A welding robot's cast base has a hatch in its side through which a fitter changes a bent stop pin, and this part shuts it against grinding dust, spatter and fingers; 200 are needed a year. Measured from the hatch's centre, the opening is 56 mm wide and 94 high with 8 mm corners, and four M4 threads, 8 deep, lie on a rectangle 68 wide and 84 high. The flat pad round it is 84 wide and ends 52 mm above the centre, and nothing but its own weight and a stray boot loads the part.

This only has to cover a hole and come off quickly, so a flat blank of 1.5 mm DC01 sheet, cut by laser and powder coated, is enough. No bend or tool is needed.

I make it 78 × 104 mm. That overlaps the opening by 11 mm at each side, where the screws sit, and by 5 mm at top and bottom. At 104 high it just stays on the flat pad, which ends 52 above the centre. The four holes are 4.5 mm, on 68 × 84, and give the M4 screws a quarter of a millimetre all round. Their centres lie 5 mm from the side edges, so a 7.6 mm button head still sits wholly on the sheet. The corners have a 5 mm radius, so they don't catch a sleeve.

The part in CadQuery (millimetres):

```python
"""Hatch cover."""

import cadquery as cq

CLEARANCE = {3: 3.4, 4: 4.5, 5: 5.5, 6: 6.6, 8: 9, 10: 11, 16: 18}

HATCH_COVER = (78, 104, 1.5)
HATCH_PITCH = (68, 84)

result = (
    cq.Workplane("XY")
    .box(*HATCH_COVER, centered=(True, True, False))
    .edges("|Z")
    .fillet(5)
    .faces(">Z")
    .workplane(origin=(0, 0, 0))
    .rarray(*HATCH_PITCH, 2, 2)
    .hole(CLEARANCE[4])
)
```
